Users of our microscope put a coloured glass into the lamp's beam, or take it out, by hand. This part carries the glass, which is 32 mm across and 2 mm thick and lies loose; leave 28 mm clear for the light.

It slides from the front into a channel in the lamp arm. From the light's axis and the channel's floor: the channel is 38.6 mm wide and 11 high under a flat roof, and ends 21 mm behind the axis in corners of 5.5 mm radius. The arm's front lies 39 mm before the axis. In each side wall, 15 mm before the axis, is an upright round pocket of 6 mm diameter, which reaches 20 mm from the centre line.

The drawer should click home with the glass on the axis, and come out fully with a pull of about 5 N. It gets wiped with ethanol. One per microscope, 1,000 microscopes a year.

The click should need no extra parts, so the springs are moulded into the drawer. ABS bends enough for that, and injection moulding forms the fingers, the glass's seat and the grip together.

The body is an upside-down tray, 38 mm wide and 10.5 high, with 2 mm walls. It has 0.3 mm of play a side. Its rear end meets the channel's end, which puts the glass on the axis.

Slots free a 22.5 mm length of each side wall as a finger. A nub on it stands 0.5 mm wider than the channel and sits 20 mm from the root. Sliding in strains the root by 3 × 2 × 0.5 / (2 × 20²) = 0.4%, which ABS takes again and again. The fingers' lower edges are 0.4 mm short, so they do not rub on the floor.

The glass drops into a 32.3 mm recess, 3 mm deep, and so lies 1 mm below the top, clear of the roof. The grip reaches 21 mm out of the arm. Walls have 1° of draft, and the slots open upward, so the mould needs no slides.

CAD program (CadQuery, mm):

```python
"""Filter drawer."""

import math

import cadquery as cq

DRAWER_W = 38
DRAWER_END = 21
WAY_W, FINGER_ROOT, FINGER_TIP, NUB_Y, NUB = DRAWER_W + 0.6, -35, -12.5, -15, 0.5  # the drawer's two spring fingers click into its way


def nubs(r):
    """The centres of two rounds of radius r that reach as far as the drawer's nubs."""
    return [(s * (WAY_W / 2 + NUB - r), NUB_Y) for s in (1, -1)]


def drawer_body(inset=0):
    w, end, r = DRAWER_W / 2, DRAWER_END, 6
    outline = (
        cq.Workplane("XY")
        .moveTo(-21, -55)
        .threePointArc((0, -60), (21, -55))
        .lineTo(21, -36)
        .lineTo(w, -36)
        .lineTo(w, end - r)
        .tangentArcPoint((w - r, end), relative=False)
        .lineTo(-w + r, end)
        .tangentArcPoint((-w, end - r), relative=False)
        .lineTo(-w, -36)
        .lineTo(-21, -36)
        .close()
    )
    if inset:
        outline = outline.offset2D(-inset, "intersection")
    return outline.extrude(10.5 - inset, taper=1)


def finger_slots():
    inner = DRAWER_W / 2 - 2
    length = FINGER_TIP + 1.2 - FINGER_ROOT
    side = cq.Workplane("XY", origin=(inner - 1.7, FINGER_ROOT, 8)).box(1.7, length, 3, centered=False)
    spread = 2 * 11 * math.tan(math.radians(3.5))
    tip = (
        cq.Workplane("XY", origin=(inner + 1.75, FINGER_TIP + 0.6, 0))
        .rect(4.5, 1.2)
        .workplane(offset=11)
        .rect(4.5 + spread, 1.2 + spread)
        .loft()
    )
    return side.union(tip).mirror("YZ", union=True)


def finger_reliefs():  # keep the fingers off the floor of the way
    y0, y1 = FINGER_ROOT - 0.5, FINGER_TIP + 0.6
    return (
        cq.Workplane("XY", origin=(DRAWER_W / 2 - 1, (y0 + y1) / 2, 0))
        .rect(6, y1 - y0)
        .extrude(0.4, taper=10)
        .mirror("YZ", union=True)
    )


nub = cq.Solid.makeCone(2.5, 2.3, 10.5)
seat = cq.Solid.makeCone(35.6 / 2, 35.8 / 2, 3.5, cq.Vector(0, 0, 5.5))

result = (
    drawer_body()
    .union(cq.Workplane("XY").pushPoints(nubs(2.5)).eachpoint(lambda loc: nub.moved(loc)))
    .cut(drawer_body(2))
    .cut(finger_slots())
    .cut(finger_reliefs())
    .union(cq.Workplane(obj=seat))
    .copyWorkplane(cq.Workplane("XY", origin=(0, 0, 10.5)))
    .cboreHole(28, 32.3, 3, depth=6)  # takes a 32 mm filter
)
```
